- Covers the screws of a robot's shoulder joint, in a pocket on the outside of the upper arm; keeps out dirt and stands knocks.
- Datum: joint axis on the pocket's milled floor, x along the arm.
- Three M4 threads in the floor, 9 deep, on a 106 circle at 0, 120 and 240°.
- Under the cap: fifteen M10 socket heads, 16 across and 10 high, on a 140 circle.
- Pocket: half round at radius 82.5 on the −x side. On the +x side a flat wall at x 85.5, ±67.5 wide, with slanted corners running back to x 43, y ±82.5. Its rim is at least 37 above the floor.
- Comes off for greasing.
- 0 to 45 °C; 200 a year.

At 200 a year a mould is hard to justify for a lid, so this one is printed in PA12 powder, which also gives posts and ribs in one piece.

The plate is 3 mm thick and follows the pocket with about 1 mm of air all round, enough for a cast wall and its paint. Its underside stands 11 mm above the floor, 1 mm over the screw heads. Three posts, 9 mm across, carry it there, so the M4 screws clamp solid nylon and can't bow the plate.

On top, three ribs 14 mm wide and 8 high run from the middle out over the posts. They stiffen the plate where a knock would bend it and give depth for the sunk screw heads. Large 36 mm radii join them in the middle. The whole cap is 22 mm high and stays below the pocket's rim.

The model, in CadQuery:

```python
"""Shoulder cap. z runs along the joint axis; z = 0 is the robot's middle plane, 120 under the pocket's milled floor."""

import math
import cadquery as cq

CLEAR = {3: 3.4, 4: 4.5, 5: 5.5, 6: 6.6, 8: 9, 10: 11, 12: 13.5}


def sin(degrees):
    return math.sin(math.radians(degrees))


def cos(degrees):
    return math.cos(math.radians(degrees))


def polar(r, angle, centre=(0, 0)):
    return (centre[0] + r * cos(angle), centre[1] + r * sin(angle))


def ring(circle, count, start=0, centre=(0, 0)):
    return [polar(circle / 2, start + 360 * k / count, centre) for k in range(count)]


J2_FLOOR = 120
HUB_POCKET_R = 83
HUB_POCKET_END = 86
HUB_POCKET_HALF = 68
CAP_Z, CAP_THICK, CAP_RIB, CAP_RIB_HIGH, CAP_GAP, CAP_POST, CAP_BLEND = 131, 3, 14, 8, 1.5, 9, 36
J2_CAP_SIZE, J2_CAP_SPOTS = 4, ring(106, 3)
SINK = (9, 2.5)  # head of ISO 10642 M4


def level(z):
    return cq.Workplane("XY", origin=(0, 0, z))


def hub_pocket(z, height, inset=0):
    r, end, half = HUB_POCKET_R - inset, HUB_POCKET_END - inset, HUB_POCKET_HALF - inset
    return (
        level(z)
        .moveTo(0, r)
        .threePointArc((-r, 0), (0, -r))
        .lineTo(end / 2, -r)
        .lineTo(end, -half)
        .lineTo(end, half)
        .lineTo(end / 2, r)
        .close()
        .extrude(height)
        .edges("|Z")
        .filter(lambda edge: edge.Center().x > 1)
        .fillet(10 - inset)
    )


top = CAP_Z + CAP_THICK + CAP_RIB_HIGH

rib = level(CAP_Z + CAP_THICK).box(HUB_POCKET_END, CAP_RIB, CAP_RIB_HIGH, centered=(False, True, False))
ribs = (
    rib.union(rib.rotate((0, 0, 0), (0, 0, 1), 120))
    .union(rib.rotate((0, 0, 0), (0, 0, 1), 240))
    .edges("|Z")
    .filter(lambda edge: math.hypot(edge.Center().x, edge.Center().y) < CAP_RIB)
    .fillet(CAP_BLEND)
    .intersect(hub_pocket(CAP_Z + CAP_THICK, CAP_RIB_HIGH, CAP_GAP + 1))
    .faces(">Z")
    .edges()
    .chamfer(2)
)

posts = level(J2_FLOOR).pushPoints(J2_CAP_SPOTS).circle(CAP_POST / 2).extrude(CAP_Z - J2_FLOOR)

cap = (
    hub_pocket(CAP_Z, CAP_THICK, CAP_GAP)
    .union(ribs)
    .union(posts)
    .faces(">Z")
    .workplane(origin=(0, 0, top))
    .pushPoints(J2_CAP_SPOTS)
    .cskHole(CLEAR[J2_CAP_SIZE], SINK[0], 90, depth=top - J2_FLOOR)
)

result = cap
```
